- Carries a vehicle's fuses and switchgear behind its rear hatch, and keeps the battery from sliding back.
- Datum: floor surface, middle of the width, and the face toward the battery, which stands 7 mm from the pack.
- Floor: two M8 threads at x ±135 mm, 23 mm behind the datum face. They must be reached through the hatch.
- Switchgear: 2 kg on a 35 mm top-hat rail 274 mm long, centred 126 mm up, with M5 screws at x ±129 mm. The tallest unit covers heights from 64 to 188 mm.
- A 160 x 60 mm foam pad is bonded to the battery's side, from 15 to 75 mm up.
- Room: it passes, fully fitted, through an opening 304 mm wide and 252 mm high; 133 mm lies free behind the datum face.
- Load: about 400 N through the squeezed pad, braking included.
- 150 a year, indoors.

Whoever changes the battery must first take this plate out, so its fastening has to face the hatch. A single bend does that: an upright of 190 mm against the battery's side and a 33 mm foot toward the opening, with two 9 mm holes for the M8 screws.

The material is 3 mm S235, laser cut. The switchgear's weight, some 70 mm behind the upright, makes 1.4 N m, and the pad's push at 45 mm height another 18. Averaged over 294 mm of width that is 44 MPa at the bend. But only two screws hold the foot, near its ends, and each takes half the moment, 9.7 N m. Spread at 45° over the 20 mm from screw to upright, and cut off by the edge 12 mm away, it has 32 mm of foot to work on. That makes about 200 MPa, 86% of the steel's yield of 235: it holds, with little to spare. The upright ends just above the tallest unit and backs all of them.

At 294 mm wide it passes the opening with 5 mm a side. Two 6.4 mm holes at rail height take pressed-in M5 nuts, since the rail's screws cannot be held from the battery's side.

The model, in CadQuery:

```python
"""Gear plate. Carries fuses and switchgear just behind the hatch, and presses the battery against its stop."""

import cadquery as cq

FLOOR_Z, FLOOR_T = 34, 10
FLOOR_TOP = FLOOR_Z + FLOOR_T
STRAP_T = 3
STRAP_FOOT = 30
GEAR_PLATE = (294, 190)
RAIL_Z, RAIL_L = 170, 274  # 35 x 7.5 top-hat rail to EN 60715, on the gear plate
CLEAR = {2.5: 2.9, 3: 3.4, 4: 4.5, 5: 5.5, 6: 6.6, 8: 9, 10: 11}

RAIL = cq.Workplane("XZ", origin=(0, 0, RAIL_Z - FLOOR_TOP))  # on the gear plate
RAIL_SCREWS = [(s * (RAIL_L - 16) / 2, 0) for s in (-1, 1)]


def angle_screw_places(width):
    return [(s * (width / 2 - 12), STRAP_T + STRAP_FOOT - 10) for s in (-1, 1)]


def battery_angle(width, height):
    """Stands on the floor plate with its back toward the battery."""
    foot = STRAP_T + STRAP_FOOT
    return (
        cq.Workplane("YZ")
        .polyline([(0, height), (0, 0), (foot, 0), (foot, STRAP_T), (STRAP_T, STRAP_T), (STRAP_T, height)])
        .close()
        .extrude(width / 2, both=True)
        .edges("|X")
        .edges(cq.selectors.NearestToPointSelector((0, 0, 0)))
        .fillet(2 * STRAP_T)
        .edges("|X")
        .edges(cq.selectors.NearestToPointSelector((0, STRAP_T, STRAP_T)))
        .fillet(STRAP_T)
        .copyWorkplane(cq.Workplane("XY", origin=(0, 0, STRAP_T)))
        .pushPoints(angle_screw_places(width))
        .hole(CLEAR[8], STRAP_T)
    )


CLINCH = {5: (6.4, 8.7, 2), 6: (8.7, 11, 4)}  # shank, body, height

result = (
    battery_angle(*GEAR_PLATE)
    .copyWorkplane(RAIL)
    .pushPoints(RAIL_SCREWS)
    .hole(CLINCH[5][0], STRAP_T)
)
```
